The drive-end frame of an 80 mm square servo motor carries the motor from the machine and holds its shaft seal, front bearing and brake. Counted rearward from the mounting face, it meets the machine (pilot 70 h7 x 3, four M6 screws on a 90 circle, 10 mm heads, entered from behind), a 20 x 28 x 4 seal at -1, a 6004 bearing (42 outside) from 5 to 17, with the shaft's circlip turning in front of it from 3.8 to 5, out to radius 13.5, a 70 mm brake at 19 (42 mm spigot; on a 62 circle, M3 screws at 90°, 210° and 330° and a 3 mm dowel at 150°), and the 79 mm stator at 53, with four M4 bolts on 72 x 44 reaching 7.8 deep, a 3 x 4 key at 60° out to radius 37.7, and a 15 x 16 lead grommet at 0°. The bearing brings 458 N across and 104 N outward, the stator 5.7 N m; 12,000 are needed yearly.

At 12,000 a year a deep, ribbed shape like this is die-cast, in A380, with 0.5 mm of stock where it is turned. Stator register, brake seat and bearing bore are turned in one chucking, so they share an axis.

The bearing seat is 42 J7. Its shoulder is open to 36 mm, so it touches only the outer ring. The seal's pocket opens inward, behind a 22 mm shaft hole.

The M6 heads reach in to radius 40, so each corner has a channel with its floor at 39.9. With the M4 bolts at the sides, that leaves room for the stator's centring lips only above and below: four, 3 mm long, turned to 79.06. Side lugs take the M4 threads, tapped 10 deep, and a flute behind each lug keeps the wall even.

Ribs tie the bearing hub to the outer wall. Pads level with the hub's end at 19 mm carry the brake's screws and dowel.

The model, in FreeCAD:

```python
"""Front bell."""

import FreeCAD as App
import Part
from FreeCAD import Vector
from math import atan2, cos, degrees, hypot, radians, sin, sqrt, tan

STOCK = 0.5  # on cast faces that are turned
LEAD_IN = 0.4
M3 = 3
M4 = 4
PITCH = {M3: 0.5, M4: 0.7}
FRAME = 80
FLANGE_T, FLANGE_CLIP, FLANGE_EDGE, FLANGE_DRAFT = 8, 6, 0.5, 1.5
PILOT_D, PILOT_H = 70, 3
MOUNT_PCD, MOUNT_HOLE = 90, 6.6
FACE_RING_D, FACE_RING_DEPTH = 34, 0.3
SHAFT_HOLE_D = 22
JIG_HOLE_D, JIG_HOLE_PCD, JIG_HOLE_DEPTH = 3.5, 49, 3
STACK_Z, STACK_D = 53, 79
CLOCK_ANGLE, CLOCK_R, CLOCK_W, CLOCK_H, CLOCK_PLAY = 60, 37.7, 3, 4, 0.2  # the stator's key, which clocks it in the bell
CROWN_R, CROWN_W = 43.2, 52  # the upper and lower ridge
CHANNEL_R = 39.9  # floor of the corner channels, which clear the mounting screws
LUG_H, LUG_R, BLEND_R = 52.6, 3.8, 2.8  # the side lugs, which hold the tie bolts
LIP_L, LIP_GAP, LIP_INSET, LIP_DRAFT, LIP_R = 3, 20, 0.1, 4, 0.8
REGISTER_D = STACK_D + 0.06
ROOM_R, ROOM_DRAFT, CAST_R = 36.7, 1.7, 1
RIB_T, RIB_DRAFT, BOSS_DRAFT, ROOT_R = 2, 3, 2.5, 0.8
TIE_PITCH = (72, 44)
TIE_TAP = 10
TIE_ANGLES = [degrees(atan2(y * TIE_PITCH[1], x * TIE_PITCH[0])) for x in (1, -1) for y in (1, -1)]
FRONT_DRAFT = 0.55
FRONT_FLOOR_Z, FRONT_HUB_D = 2, 49
SEAL = (20, 28, 4)
SEAL_Z = -1
FRONT_BEARING, FRONT_BEARING_Z = (20, 42, 12), 5  # 6004; it locates the rotor, in the same bell as the brake
FRONT_SEAT_D = FRONT_BEARING[1]
SHOULDER_D, CLIP_ROOM_Z = 36, SEAL_Z + SEAL[2] + 0.2  # bell and brake bear on the outer ring alone
PAD_W, FRONT_RIB_H = 6.2, 12
FLUTE_R, FLUTE_REACH, FLUTE_DRAFT = 6.8, 38.5, 1.2
GROOVE_X = (37.4, 39.7)  # the bell's wall lies between these
GROMMET_RIM = 1.8
NOTCH_DRAFT = 2
FRONT_GROMMET = (15, 16, 7.4)
BRAKE_Z = 19
BRAKE_D = 70
DOWEL = (3, 8)
DOWEL_ANGLE = 150
DOWEL_DEPTH = 5
DOWEL_PRESS = 0.02
BRAKE_PCD = 62
FIXING_ANGLE = 90
FIXING_TAP = 10.5
ORIGIN, X, Y, Z = Vector(0, 0, 0), Vector(1, 0, 0), Vector(0, 1, 0), Vector(0, 0, 1)


def slope(angle):
    return tan(radians(angle))


def polar(r, angle):
    return r * cos(radians(angle)), r * sin(radians(angle))


def leg(r, a):
    return sqrt(r * r - a * a)


def rounded(corners):
    """A closed wire from corners (point, fillet); a fillet of 0 leaves the corner sharp."""
    paths = []
    for i, (corner, radius) in enumerate(corners):
        if radius:
            a = (corners[i - 1][0] - corner).normalize()
            b = (corners[(i + 1) % len(corners)][0] - corner).normalize()
            half = a.getAngle(b) / 2
            reach = radius / tan(half)
            middle = corner + (a + b).normalize() * (radius / sin(half) - radius)
            paths.append([corner + a * reach, middle, corner + b * reach])
        else:
            paths.append([corner])
    edges = []
    for path, following in zip(paths, paths[1:] + paths[:1]):
        if len(path) == 3:
            edges.append(Part.Arc(*path).toShape())
        edges.append(Part.LineSegment(path[-1], following[0]).toShape())
    return Part.Wire(edges)


def loop(z, corners):
    """A closed wire at z, from corners (x, y) or (x, y, centre); an arc about the centre leads to the next corner."""
    edges = []
    for (x, y, *centre), following in zip(corners, corners[1:] + corners[:1]):
        start, end = Vector(x, y, z), Vector(following[0], following[1], z)
        if centre:
            middle = Vector(centre[0][0], centre[0][1], z)
            radius = (start - middle).Length
            halfway = middle + ((start + end) * 0.5 - middle).normalize() * radius
            edges.append(Part.Arc(start, halfway, end).toShape())
        else:
            edges.append(Part.LineSegment(start, end).toShape())
    return Part.Wire(edges)


def turned(points):
    """A solid turned about Z, from corners (r, z) or (r, z, fillet)."""
    section = rounded([(Vector(p[0], 0, p[1]), p[2] if len(p) == 3 else 0) for p in points])
    return Part.Face(section).revolve(ORIGIN, Z, 360)


def drafted_block(x, z, length, width, height, draft, radius=0):
    """A block centred on (x, 0), from z along Z by height; a positive draft narrows it."""
    wires = []
    for level, inset in ((z, 0), (z + height, abs(height) * slope(draft))):
        a, b = length / 2 - inset, width / 2 - inset
        r = radius - inset if radius else 0
        wires.append(rounded([(Vector(x + i * a, j * b, level), r) for i, j in ((-1, -1), (1, -1), (1, 1), (-1, 1))]))
    return Part.makeLoft(wires, True, True)


def quartered(solid):
    """A solid in one quarter, and its mirror images in the other three."""
    pair = [solid, solid.mirror(ORIGIN, X)]
    return pair + [s.mirror(ORIGIN, Y) for s in pair]


def blind_hole(d, depth, core=None, drilled=None):
    """What a drill leaves below z = 0; with core and drilled, a tapped hole and the drilling under it."""
    core, drilled = core or d, drilled or depth
    step = [(d / 2, -depth), (core / 2, -depth)] if core < d else []
    return turned([(0, 0), (d / 2, 0), *step, (core / 2, -drilled), (0, -drilled - 0.3 * core)])


def tapped_hole(d, depth):
    return blind_hole(d, depth, d - PITCH[d], depth + 3 * PITCH[d])


def flange_outline(z, inset):
    a = FRAME / 2 - inset
    b = FRAME / 2 - FLANGE_CLIP - inset * slope(22.5)
    corners = [(a, -b), (a, b), (b, a), (-b, a), (-a, b), (-a, -b), (-b, -a), (b, -a), (a, -b)]
    return Part.makePolygon([Vector(x, y, z) for x, y in corners])


def crown_corner(crown, side, blend):
    """The centre of the blend between a ridge's round and its side, and where it leaves the round."""
    x, y = side - blend, leg(crown - blend, side - blend)
    scale = crown / (crown - blend)
    return (x, y), (x * scale, y * scale)


def bell_outline(z, inset):
    """A quarter of a round with a ridge above and below and a lug on each side; a channel stays open at each corner."""
    crown, channel = CROWN_R - inset, CHANNEL_R - inset
    side, lug, end = CROWN_W / 2 - inset, LUG_H / 2 - inset, FRAME / 2 - inset
    hollow, lug_r = BLEND_R + inset, LUG_R - inset
    a, leave = crown_corner(crown, side, BLEND_R - inset)
    b = (side + hollow, leg(channel + hollow, side + hollow))
    c = (leg(channel + hollow, lug + hollow), lug + hollow)
    d = (end - lug_r, lug - lug_r)
    scale = channel / (channel + hollow)
    return loop(z, [
        (0, 0), (0, crown, (0, 0)), (*leave, a), (side, a[1]), (side, b[1], b), (b[0] * scale, b[1] * scale, (0, 0)),
        (c[0] * scale, c[1] * scale, c), (c[0], lug), (d[0], lug, d), (end, d[1]), (end, 0)])


def lips(z, inset):
    """The four lips that centre a bell on the stack, with their stock; they stand up from z, and their ends are rounded."""
    wires = []
    for level, draft in ((z, 0), (z + LIP_L, LIP_L * slope(LIP_DRAFT))):
        crown, side = CROWN_R - inset - draft, CROWN_W / 2 - inset - draft
        centre, leave = crown_corner(crown, side, BLEND_R - draft)
        wires.append(loop(level, [(0, 0), (0, crown, (0, 0)), (*leave, centre), (side, centre[1]), (side, 0)]))
    lip = Part.makeLoft(wires, True, True)
    lip = lip.common(drafted_block(0, z, 2 * FRAME, FRAME - 2 * inset, LIP_L, LIP_DRAFT))
    bore = REGISTER_D / 2 - STOCK
    lip = lip.cut(Part.makeCone(bore, bore + LIP_L * slope(LIP_DRAFT), LIP_L, Vector(0, 0, z)))
    lip = lip.cut(drafted_block(0, z, LIP_GAP, 2 * FRAME, LIP_L, -LIP_DRAFT))
    ends = [e for e in lip.Edges if e.BoundBox.ZMin > z + LIP_L - 0.1]
    ends = [e for e in ends if hypot(e.CenterOfMass.x, e.CenterOfMass.y) > REGISTER_D / 2 and e.CenterOfMass.x > LIP_GAP / 2 + 1]
    return quartered(lip.makeFillet(LIP_R, ends))


def clocking_slot(z):
    """Cast into a bell's shoulder at z, downwards, for the stator's key"""
    length, width = 2 * (CLOCK_R + 2 * CLOCK_PLAY - ROOM_R + 1), CLOCK_W + 2 * CLOCK_PLAY
    slot = drafted_block(ROOM_R - 1, z + STOCK, length, width, -(CLOCK_H + 1 + STOCK), BOSS_DRAFT, 0.6)
    return slot.rotated(ORIGIN, Z, CLOCK_ANGLE)


def tongue(x, width, length, radius, lap):
    """The U-shaped outline of a grommet at x: from lap above the rim (z = 0) down to its round end."""
    flare = length * slope(NOTCH_DRAFT) / 2
    top, bottom = width / 2 + flare, width / 2 - flare
    return Part.Face(rounded([
        (Vector(x, -top, lap), 0), (Vector(x, top, lap), 0),
        (Vector(x, bottom, -length), radius - flare), (Vector(x, -bottom, -length), radius - flare)]))


def grommet_notch(grommet):
    """The notch in a bell's rim (z = 0), and the drafted flat behind it for the grommet's inner flange."""
    width, length, radius = grommet
    x = GROOVE_X[0] - 4
    high, low = 2, -length - 2
    flat = GROOVE_X[0] + 0.1
    behind = Part.Face(Part.makePolygon([
        Vector(x - 1, -FRAME / 2, high), Vector(flat + high * slope(1), -FRAME / 2, high),
        Vector(flat + low * slope(1), -FRAME / 2, low), Vector(x - 1, -FRAME / 2, low), Vector(x - 1, -FRAME / 2, high)]))
    room = tongue(x, width + 0.4, length + 0.2, radius, 1).extrude(Vector(5, 0, 0))
    room = room.common(behind.extrude(Vector(0, FRAME, 0)))
    through = tongue(x, width - 2 * GROMMET_RIM, length - GROMMET_RIM, radius - GROMMET_RIM, 1).extrude(Vector(8, 0, 0))
    return room.fuse(through).removeSplitter()


def register_cut(z):
    """What is turned out between the lips, which stand up from the shoulder at z."""
    r, end = REGISTER_D / 2, z + LIP_L
    return turned([(r + LEAD_IN, end), (r, end - LEAD_IN), (r, z), (ROOM_R - 1, z), (ROOM_R - 1, end)])


def flute(depth):
    return turned([(0, 0), (FLUTE_R - depth * slope(FLUTE_DRAFT), 0, CAST_R), (FLUTE_R, depth), (0, depth)])


def brake_pad(z, height):
    """A pad with a round end, along X from the hub; it widens downwards from z."""
    wires = []
    for level, grow in ((z, 0), (z - height, height * slope(ROOM_DRAFT))):
        r, x, inner = PAD_W / 2 + grow, BRAKE_PCD / 2, FRONT_HUB_D / 2 - 1 - grow
        a, b = Vector(inner, -r, level), Vector(x, -r, level)
        c, d = Vector(x, r, level), Vector(inner, r, level)
        wires.append(Part.Wire([
            Part.LineSegment(a, b).toShape(), Part.Arc(b, Vector(x + r, 0, level), c).toShape(),
            Part.LineSegment(c, d).toShape(), Part.LineSegment(d, a).toShape()]))
    return Part.makeLoft(wires, True, True)


def add_rooted(casting, ribs):
    """The casting with ribs or pads, filleted wherever their skins meet."""
    whole = casting.fuse(ribs).removeSplitter()
    skins = [Part.Compound([shell for rib in ribs for shell in rib.Shells]), Part.Compound(casting.Shells)]
    roots = []
    for edge in whole.Edges:
        middle = Part.Vertex(edge.valueAt((edge.FirstParameter + edge.LastParameter) / 2))
        if all(middle.distToShape(skin)[0] < 0.001 for skin in skins):
            roots.append(edge)
    return whole.makeFillet(ROOT_R, roots)


def front_casting():
    """The front bell as it leaves the die, which parts at the back of the flange."""
    hub_top, rim = BRAKE_Z + STOCK, STACK_Z + STOCK
    hub_foot = FRONT_HUB_D / 2 + (hub_top - FRONT_FLOOR_Z) * slope(BOSS_DRAFT)
    seat, seal, hole = FRONT_SEAT_D / 2 - STOCK, SEAL[1] / 2 - STOCK, SHAFT_HOLE_D / 2 - STOCK
    flange = Part.makeLoft([
        flange_outline(FLANGE_T, 0), flange_outline(-STOCK, (FLANGE_T + STOCK) * slope(FLANGE_DRAFT))], True, True)
    flange = flange.makeChamfer(STOCK + FLANGE_EDGE, [e for e in flange.Edges if e.BoundBox.ZMax < -STOCK + 0.1])
    pilot = Part.makeCone(PILOT_D / 2 + STOCK, PILOT_D / 2 + STOCK + 0.2, PILOT_H, Vector(0, 0, -PILOT_H))
    inset = (STACK_Z - FLANGE_T) * slope(FRONT_DRAFT)
    quarters = quartered(Part.makeLoft([bell_outline(FLANGE_T, 0), bell_outline(STACK_Z, inset)], True, True))
    body = quarters[0].multiFuse(quarters[1:]).removeSplitter()
    body = body.common(drafted_block(0, FLANGE_T, 2 * FRAME, FRAME, STACK_Z - FLANGE_T, FRONT_DRAFT))
    shoulder = Part.makeCone(STACK_D / 2 - 0.2, STACK_D / 2 - 0.3, STOCK, Vector(0, 0, STACK_Z))
    casting = flange.fuse(pilot).removeSplitter()
    casting = casting.fuse(body).removeSplitter()
    casting = casting.fuse(lips(STACK_Z, inset + LIP_INSET)).removeSplitter()
    casting = casting.fuse(shoulder).removeSplitter()
    # The room for brake and end turns, round the bearing hub
    casting = casting.cut(turned([
        (0, -PILOT_H), (hole - 0.2, -PILOT_H), (hole, SEAL_Z + STOCK), (seal - 0.3, SEAL_Z + STOCK, CAST_R), (seal, CLIP_ROOM_Z + STOCK),
        (SHOULDER_D / 2 - STOCK - 0.1, CLIP_ROOM_Z + STOCK, CAST_R), (SHOULDER_D / 2 - STOCK, FRONT_BEARING_Z + STOCK),
        (seat - 0.6, FRONT_BEARING_Z + STOCK, CAST_R), (seat, hub_top), (FRONT_HUB_D / 2, hub_top), (hub_foot, FRONT_FLOOR_Z, CAST_R),
        (ROOM_R - (rim - FRONT_FLOOR_Z) * slope(ROOM_DRAFT), FRONT_FLOOR_Z, CAST_R), (ROOM_R, rim), (0, rim)]))
    # Four ribs tie the hub to the wall; one is wide and tall enough to be the brake's first pad
    # Ribs and pads reach 1 mm into the floor
    middle, span = (FRONT_HUB_D / 2 + ROOM_R) / 2, ROOM_R - FRONT_HUB_D / 2
    rib = drafted_block(middle, FRONT_FLOOR_Z + FRONT_RIB_H, span, RIB_T, -FRONT_RIB_H - 1, -RIB_DRAFT)
    casting = add_rooted(casting, [rib.rotated(ORIGIN, Z, FIXING_ANGLE + angle) for angle in (90, 180, 270)])
    pad_h = hub_top - FRONT_FLOOR_Z + 1
    pad = drafted_block(middle, hub_top, span + 2, PAD_W, -pad_h, -ROOM_DRAFT)
    casting = add_rooted(casting, [pad.rotated(ORIGIN, Z, FIXING_ANGLE)])
    # A flute behind each lug keeps the wall even
    for angle in TIE_ANGLES:
        place = Vector(*polar(FLUTE_REACH - FLUTE_R, angle), FRONT_FLOOR_Z)
        casting = casting.cut(flute(rim - FRONT_FLOOR_Z).translated(place))
    casting = casting.removeSplitter()
    # Two more pads carry the brake, and a third its dowel
    pad = brake_pad(hub_top, pad_h)
    casting = add_rooted(casting, [pad.rotated(ORIGIN, Z, angle) for angle in (*FIXING_ANGLES[1:], DOWEL_ANGLE)])
    casting = casting.cut(grommet_notch(FRONT_GROMMET).translated(Vector(0, 0, STACK_Z)))
    return casting.cut(clocking_slot(STACK_Z)).removeSplitter()


FRONT_BORES = [  # r, z from the brake's seat to the pilot face
    (BRAKE_D / 2 + 0.4, BRAKE_Z), (FRONT_SEAT_D / 2 + LEAD_IN, BRAKE_Z), (FRONT_SEAT_D / 2, BRAKE_Z - LEAD_IN), (FRONT_SEAT_D / 2, FRONT_BEARING_Z),
    (SHOULDER_D / 2, FRONT_BEARING_Z), (SHOULDER_D / 2, CLIP_ROOM_Z), (SEAL[1] / 2 + LEAD_IN, CLIP_ROOM_Z), (SEAL[1] / 2, CLIP_ROOM_Z - LEAD_IN),
    (SEAL[1] / 2, SEAL_Z), (SHAFT_HOLE_D / 2, SEAL_Z), (SHAFT_HOLE_D / 2, -PILOT_H)]
PILOT_R = PILOT_D / 2 - 0.01  # h7
PILOT_OUTLINE = [(PILOT_R - LEAD_IN, -PILOT_H), (PILOT_R, LEAD_IN - PILOT_H), (PILOT_R, 0)]
FIXING_ANGLES = [FIXING_ANGLE + 120 * k for k in range(3)]

bell = front_casting()
bell = bell.cut(register_cut(STACK_Z))
bell = bell.cut(turned([(0, BRAKE_Z + 1), (FRONT_BORES[0][0], BRAKE_Z + 1), *FRONT_BORES, (0, -PILOT_H)]))
# Mounting face, pilot, and the ring round the shaft
bell = bell.cut(turned([*PILOT_OUTLINE, (FRAME, 0), (FRAME, -PILOT_H)]))
bell = bell.cut(Part.makeCylinder(FACE_RING_D / 2, FACE_RING_DEPTH, Vector(0, 0, -PILOT_H)))

mount_hole = turned([
    (0, 0), (MOUNT_HOLE / 2 + LEAD_IN, 0), (MOUNT_HOLE / 2, LEAD_IN), (MOUNT_HOLE / 2, FLANGE_T), (0, FLANGE_T)])
holes = [mount_hole.translated(Vector(*polar(MOUNT_PCD / 2, 45 + 90 * k), 0)) for k in range(4)]
jig_hole = blind_hole(JIG_HOLE_D, JIG_HOLE_DEPTH).rotated(ORIGIN, X, 180)
holes += [jig_hole.translated(Vector(0, side * JIG_HOLE_PCD / 2, -PILOT_H)) for side in (1, -1)]
tie_hole = tapped_hole(M4, TIE_TAP)
holes += [tie_hole.translated(Vector(x * TIE_PITCH[0] / 2, y * TIE_PITCH[1] / 2, STACK_Z)) for x in (1, -1) for y in (1, -1)]
fixing_hole = tapped_hole(M3, FIXING_TAP)
holes += [fixing_hole.translated(Vector(*polar(BRAKE_PCD / 2, angle), BRAKE_Z)) for angle in FIXING_ANGLES]
dowel_hole = blind_hole(DOWEL[0] - DOWEL_PRESS, DOWEL_DEPTH)
holes.append(dowel_hole.translated(Vector(*polar(BRAKE_PCD / 2, DOWEL_ANGLE), BRAKE_Z)))
for hole in holes:
    bell = bell.cut(hole)

result = bell.removeSplitter()
Part.show(result)
```
